In the forearm drive of a press tending arm, this shaft takes torque from a spur wheel and turns a large face gear. Distances run along the shaft from the face gear's axis.

- Face gear: 72 teeth of module 1.5, radius 54.5 to 63 mm, with the shaft offset by 14 mm; reduction about 6.5.
- Needle bearing without inner ring, for a 14 mm track: 68 to 81 mm.
- Ball bearing, bore 10 mm: 110 to 116 mm, then a 3 mm spacer.
- Spur wheel, bore 9.99 mm with a 3 mm key: 119 to 127 mm. A lid lies at 128 mm.
- The toothed end must pass a 20.64 mm hole.
- Peak: 19 N·m, and 2.45 kN square to the tooth flanks at 57 mm.
- 470 rpm in oil; 1500 a year.

A reduction of 6.5 on 72 teeth means 11 teeth. So few would be undercut, so I shift the profile by 0.45 modules. Full tips would then measure 20.85 mm and not pass the hole. I turn 0.15 modules off them, which brings the pinion to 20.4 mm.

The tooth root is 14.1 mm, and the 14 mm needle track follows directly behind it. The needles run on the shaft itself, which leaves no room lost to an inner ring. The tooth load hangs 17.5 mm in front of the needles' centre and bends the shaft with 43 N·m, or about 160 MPa.

Teeth and track both need a hard skin over a tough core, hence 16MnCr5: turned, keyseated, hobbed, case-hardened, and ground on its journals. Behind the track the shaft drops to 13.9 mm, so the needle bearing slides on freely. The rear journal is 10.01 mm, a light press for ball bearing and wheel.

CAD program (build123d, mm):

```python
"""J4 pinion shaft."""

import math
from collections import namedtuple
from build123d import *

Hole = namedtuple("Hole", "at out d depth thread ream counterbore countersink", defaults=(0, False, (0, 0), 0))
Round = namedtuple("Round", "start outside inside grooves", defaults=((), ()))  # a turned shape; steps: (diameter, up to z); grooves: (root diameter, middle, width)
Gear = namedtuple("Gear", "module teeth shift stub thin", defaults=(0, 0, 0.05))  # stub: modules turned off the tips; thin: taken off each tooth for backlash
Ring = namedtuple("Ring", "pinion teeth offset inner outer")  # a face gear, and the offset of its pinion
WAYS = {sign + name: Vector(*(float(sign + "1") * (k == i) for k in range(3))) for i, name in enumerate("XYZ") for sign in "+-"}
PITCH = {2.5: 0.45, 3: 0.5, 4: 0.7, 5: 0.8, 6: 1, 8: 1.25, 10: 1.5, 16: 2}
REAMER_STOCK, REAMER_STOP = 0.5, 0.5  # a large reamer takes this off the diameter, and stops this short of the drill's point


def polar(r, angle, centre=(0, 0)):
    return centre[0] + r * math.cos(math.radians(angle)), centre[1] + r * math.sin(math.radians(angle))


def on(way, level, points=((0, 0),), frame=Location()):
    """Places on the face that looks that way; a point gives the two other coordinates, in the order x, y, z."""
    k, plane = "XYZ".index(way[1]), Plane(frame)
    out = plane.from_local_coords(WAYS[way]) - plane.origin
    return [(plane.from_local_coords((*p[:k], level, *p[k:])), out) for p in points]


def tapped(places, m, length, **more):
    return [Hole(*p, m, length + 3 * PITCH[m], length, **more) for p in places]


def tip_radius(gear):
    return gear.module * (gear.teeth / 2 + 1 + gear.shift - gear.stub)


def tooth_depth(gear):
    return (2.25 - gear.stub) * gear.module


def pinion_height(ring):
    """From the root plane of a face gear to its pinion's axis."""
    return tip_radius(ring.pinion) + 0.25 * ring.pinion.module


def bearing_to(a, b):
    return math.degrees(math.atan2(b[1] - a[1], b[0] - a[0]))


FOREARM_L = 700
FLANGE_X = 75
LEAD_IN = 0.5
RAMP = 2
DRAFT = 1.5
PRESS = 0.02
ABOVE = 0.2
LEAN, SHUT_OFF = (math.tan(math.radians(angle)) for angle in (DRAFT, 4))  # the second is for faces on which the halves of a mould meet
TIGHT, EASY = 0.01, 0.1  # a k5 journal or an N6 seat; a large milled seat for a bought unit
CLAMP_GAP, SHIM_T = 0.1, 0.5  # the air under a ring that clamps a bearing; the middle size of a ground shim, of 0.3 to 0.7 in steps of 0.01
LAY_PINION = Gear(0.8, 14, 0.3, thin=0.02)
FACE_PINION = Gear(1.5, 11, 0.45, 0.15, 0.06)
J4_RING, J5_RING = Ring(FACE_PINION, 72, -14, 54.5, 63), Ring(FACE_PINION, 51, -15, 40, 47)
J6_RING, FLANGE_RING = Ring(FACE_PINION, 38, 14, 31, 35.5), Ring(FACE_PINION, 47, 0, 34, 39.5)
WHEEL_KEY = 3
RING_KEY = 4
HEAD_KEY = 5
KEY_SEAT = {2: (1.2, 1), 3: (1.8, 1.4), 4: (2.5, 1.8), 5: (3, 2.3), 6: (3.5, 2.8), 8: (4, 4.3)}  # depth in shaft and hub, to DIN 6885 but for the 8 mm key's hub, where the standard has 3.3
J4_ROOT_X = 178
J4_BEARING_X = (231, 243)
J4_LID = 128
J4_BEARINGS = (68, 110)
J4_WHEEL_Z = 119
WALL_X = (554, 568)
WRIST_REAR = WALL_X[1] - FOREARM_L
J5_BEARING_V, J5_ROOT_V, J6_ROOT_V = (56, 71), 76, 79.5  # to the right of the wrist's centre
GEAR_FLOOR, PINION_BEARINGS, WHEEL_W, WHEEL_PLANES = 102, (54, 96), 8, (105, 114, 123)  # behind the wrist's centre
J5_BEARINGS = (PINION_BEARINGS[0], PINION_BEARINGS[1] - 6)  # the J5 pinion shaft has two ball bearings side by side
HEAD_X = (-40, 44)
J6_BEARING_X = (50, 58)
HEAD_KEY_V = (42.5, 54.5)
PINION_HUB, JOURNAL, LAY_JOURNAL, CROSS_JOURNAL, FLANGE_JOURNAL, NEEDLE_D, NEEDLE_W = 5, 10 + TIGHT, 9 + TIGHT, 12 + TIGHT, 60 + PRESS, 14, 13
J6_SEAT_D = 8
J6_KEY = 2
J6_RECESS = 3
J6_SEAT = (WHEEL_PLANES[2] - PINION_HUB, WHEEL_PLANES[2] + WHEEL_W - J6_RECESS - 0.5)
PINION_D = 2 * tip_radius(FACE_PINION)
J4_SHAFT, J5_SHAFT, J6_SHAFT = (  # the needles run on the shaft itself, which keeps the size of the pinion's root up to the rear bearing
    Round(start, ((PINION_D, front - 0.5), (NEEDLE_D, front + NEEDLE_W + 1), (NEEDLE_D - EASY, rear), (JOURNAL, end))) for start, (front, rear), end in (
        (49, J4_BEARINGS, J4_LID - 1), (36.5, J5_BEARINGS, WHEEL_PLANES[0] + WHEEL_W + WHEEL_KEY), (24, PINION_BEARINGS, J6_SEAT[0])))
J6_SHAFT, J6_SHAFT_HOLE = J6_SHAFT._replace(outside=(*J6_SHAFT.outside, (J6_SEAT_D - TIGHT, J6_SEAT[1]))), tapped(on("+Z", J6_SEAT[1]), 3, 7.5)
LAYSHAFT = Round(GEAR_FLOOR - 6, ((6, GEAR_FLOOR), (8.5, WHEEL_PLANES[0] - 0.5), (2 * tip_radius(LAY_PINION), WHEEL_PLANES[1]), (LAY_JOURNAL, 127), (8.9, -WRIST_REAR), (6, 5 - WRIST_REAR)))
CROSS_TEETH, CROSS_BEARINGS, CROSS_END = (33, 41), (42, 48, 70), 88
CROSS_SPAN = CROSS_BEARINGS[2] - CROSS_BEARINGS[1] - 6
CROSS_SHAFT = Round(CROSS_TEETH[0], ((PINION_D, CROSS_TEETH[1]), (14, CROSS_BEARINGS[0]), (CROSS_JOURNAL, CROSS_END - 0.5)))
J4_HUB_END = J4_ROOT_X - J4_BEARING_X[1] + CLAMP_GAP
RING_BLANKS = {
    J4_RING: Round(J4_HUB_END, ((110 + PRESS, J4_ROOT_X - J4_BEARING_X[0]), (119, -8), (2 * J4_RING.outer, 0)), ((85, 0),)),
    J5_RING: Round(CROSS_BEARINGS[0] - J5_ROOT_V, ((35 - TIGHT, J5_BEARING_V[1] - J5_ROOT_V + SHIM_T), (58, -4), (2 * J5_RING.outer, 0)),
                   ((24 - TIGHT, -6 - CROSS_SPAN), (21, -6), (24 - TIGHT, 0))),
    J6_RING: Round(-3, ((2 * J6_RING.outer, 0), (24, CROSS_END - J6_ROOT_V)), ((CROSS_JOURNAL, CROSS_END - J6_ROOT_V),)),
    FLANGE_RING: Round(pinion_height(FLANGE_RING) - J6_BEARING_X[0], ((67, -5), (2 * FLANGE_RING.outer, 0)), ((FLANGE_JOURNAL - 3 * PRESS, 0),))}
TOOL_FLANGE = Round(HEAD_X[0] + 1, ((55, 6), (FLANGE_JOURNAL, J6_BEARING_X[1]), (66, 60), (70, FLANGE_X)), ((50, FLANGE_X),), ((58.8, pinion_height(FLANGE_RING) - 0.7, 1.6),))
KEYS = {J4_SHAFT: (JOURNAL, WHEEL_KEY, J4_WHEEL_Z, J4_WHEEL_Z + WHEEL_W), CROSS_SHAFT: (CROSS_JOURNAL, RING_KEY, 79, 87), TOOL_FLANGE: (FLANGE_JOURNAL, RING_KEY, 16, 36),
        RING_BLANKS[J5_RING]: (35 - TIGHT, HEAD_KEY, *(v - J5_ROOT_V for v in HEAD_KEY_V)), LAYSHAFT: (LAY_JOURNAL, WHEEL_KEY, WHEEL_PLANES[1] + 2, WHEEL_PLANES[1] + 2 + WHEEL_W),
        J5_SHAFT: (JOURNAL, WHEEL_KEY, WHEEL_PLANES[0], WHEEL_PLANES[0] + WHEEL_W), J6_SHAFT: (J6_SEAT_D - TIGHT, J6_KEY, J6_SEAT[1] - WHEEL_W, J6_SEAT[1])}  # shaft, width, from, to


def across(way, level=0):
    """The sketch plane square to that axis, with the two other coordinates in the order x, y, z."""
    return {"X": Plane.YZ.offset(level), "Y": Plane.XZ.offset(-level), "Z": Plane.XY.offset(level)}[way]


def polygon(points):
    return Face(Wire.make_polygon([p for p, q in zip(points, [*points[1:], points[0]]) if math.dist(p, q) > 1e-6]))


def belt(circles, grow=0):
    """The outline that runs anticlockwise round circles (u, v, radius); a negative radius makes a hollow corner."""
    circles = [(u, v, r + grow) for u, v, r in circles]
    normals = [bearing_to(a, b) - math.degrees(math.acos((a[2] - b[2]) / math.dist(a[:2], b[:2]))) for a, b in zip(circles, [*circles[1:], circles[0]])]
    edges = []
    for k, c in enumerate(circles):
        after, sweep_angle = circles[(k + 1) % len(circles)], (normals[k] - normals[k - 1]) % 360 - 360 * (c[2] < 0)
        edges.append(Edge.make_three_point_arc(*(polar(c[2], normals[k - 1] + sweep_angle * f, c) for f in (0, 0.5, 1))))
        edges.append(Edge.make_line(polar(c[2], normals[k], c), polar(after[2], normals[k], after)))
    return Face(Wire(edges))


def spun(points, place=Location()):
    """A solid of revolution about z through corners (radius, z) or (radius, z, fillet)."""
    face = polygon([p[:2] for p in points])
    for r, z, size in (p for p in points if len(p) == 3):
        face = face.fillet_2d(size, [face.vertices().sort_by_distance((r, z, 0))[0]])
    return place * Solid.revolve(Plane.XZ * face, 360, Axis.Z)


def boss(way, start, end, at, d, lean=2 * LEAN):
    """A round boss or core along that axis, d across at its end and wider at its start."""
    return spun([(0, 0), (d / 2 + lean * abs(end - start), 0), (d / 2, abs(end - start)), (0, abs(end - start))],
                Plane(on("+" + way, start, [at])[0][0], z_dir=WAYS["+" + way] * (end - start)).location)


def rod(d, start, end, at=(0, 0), way="Z"):
    return boss(way, start, end, at, d, 0)


def half_section(shape, lead_in=LEAD_IN):
    """The corners (radius, z) of a turned shape, with a lead-in on every outside edge and a ramp at a slight step."""
    sides = []
    for steps in (shape.outside, shape.inside or ((0, shape.outside[-1][1]),)):
        starts = [shape.start, *(z + RAMP * (abs(after - d) < 0.3) for (d, z), (after, _) in zip(steps, steps[1:]))]
        sides.append([(d / 2, level) for (d, z), z0 in zip(steps, starts) for level in (z0, z)])
    sharp, points = [Vector(*p) for p in sides[0] + sides[1][::-1]], []
    for a, b, c in zip([sharp[-1], *sharp], sharp, [*sharp[1:], sharp[0]]):
        size = min(lead_in, round((b - a).length / 4, 1), round((c - b).length / 4, 1))
        broken = b.X > 0 and size and (b - a).cross(c - b).Z > 0
        points += [b + (a - b).normalized() * size, b + (c - b).normalized() * size] if broken else [b]
    return [(p.X, p.Y) for p in points]


def section_of(shape, lead_in=LEAD_IN):
    section = polygon(half_section(shape, lead_in))
    for d, middle, width in shape.grooves:
        section -= Pos(d / 2 + 2, middle) * Face.make_rect(4, width)
    return Plane.XZ * section


def cut(*tools):
    add(list(tools), mode=Mode.SUBTRACT)


def drill(*patterns):
    """Holes with their drill points, counterbores and countersinks; threads stand at the major diameter."""
    for holes in filter(None, patterns):
        tools = []
        for h in holes:
            r, core = h.d / 2, (h.d - PITCH[h.d]) / 2 if h.thread else (h.d - REAMER_STOCK * (h.ream and h.d > 13)) / 2
            wide, deep = h.counterbore[0] / 2, h.counterbore[1]
            mouth = [(wide, -ABOVE), (wide, deep), (r, deep)] if deep else [(h.countersink / 2 + ABOVE, -ABOVE), (r, h.countersink / 2 - r)] if h.countersink else [(r, -ABOVE)]
            full = h.thread or h.depth - REAMER_STOP
            thread = [(r, full), (core, full)] if core < r else []
            tools.append(spun([(0, -ABOVE), *mouth, *thread, (core, h.depth), (0, h.depth + 0.6 * core)], Plane(h.at, z_dir=-h.out).location))
        cut(*tools)


def curve(points):
    if len(points) == 3:
        return Edge.make_three_point_arc(*points)
    return Edge.make_spline([Vector(p) for p in points], parameters=list(range(len(points))))


def involute(angle):
    return math.tan(angle) - angle


def base_circle(gear):
    """A 20 degree gear's base radius, and half its tooth's angle there."""
    pressure = math.radians(20)
    return gear.module * gear.teeth / 2 * math.cos(pressure), (math.pi / 2 + 2 * gear.shift * math.tan(pressure)) / gear.teeth + involute(pressure)


def teeth_of(gear):
    """The outline of a spur gear, with a tooth on +x."""
    (base, half), tip = base_circle(gear), tip_radius(gear)
    root, half = tip - tooth_depth(gear), half - gear.thin / (gear.module * gear.teeth)
    radii = [max(base, root) + (tip - max(base, root)) * f for f in ((0, 0.06, 0.25, 0.56, 1) if gear.teeth < 30 else (0, 0.4, 1))]
    flank = [(r, math.degrees(half - involute(math.acos(base / r)))) for r in radii]
    edges, pitch = [], 360 / gear.teeth
    for k in range(gear.teeth):
        left, right = ([polar(r, k * pitch + side * a) for r, a in flank] for side in (-1, 1))
        feet = [polar(root, k * pitch + a) for a in (-flank[0][1], flank[0][1], pitch - flank[0][1])]
        edges += [curve(left), Edge.make_line(left[-1], right[-1]), curve(right[::-1]), Edge.make_line(*feet[1:])]
        if root < base:
            edges += [Edge.make_line(feet[0], left[0]), Edge.make_line(right[0], feet[1])]
    return Face(Wire(edges))


def keyseat(d, width, start, end):
    """The milled seat in a shaft, on +x; its round ends lie beyond the key."""
    return Solid.extrude(across("X", d / 2 - KEY_SEAT[width][0]) * belt([(0, start, width / 2), (0, end, width / 2)]), (width, 0, 0))


def toothed_length(blank, gear):
    k = [d for d, z in blank.outside].index(2 * tip_radius(gear))
    return blank.outside[k - 1][1] if k else blank.start, blank.outside[k][1]


blank = J4_SHAFT
gear = FACE_PINION
holes = ()

start, end = toothed_length(blank, gear)
with BuildPart() as shaft:
    revolve(section_of(blank), Axis.Z)
    cut(rod(2 * tip_radius(gear) + 2, start, end))
    extrude(Pos(0, 0, start) * teeth_of(gear), end - start, WAYS["+Z"])
    cut(keyseat(*KEYS[blank]))
    drill(holes)

result = shaft.part
```
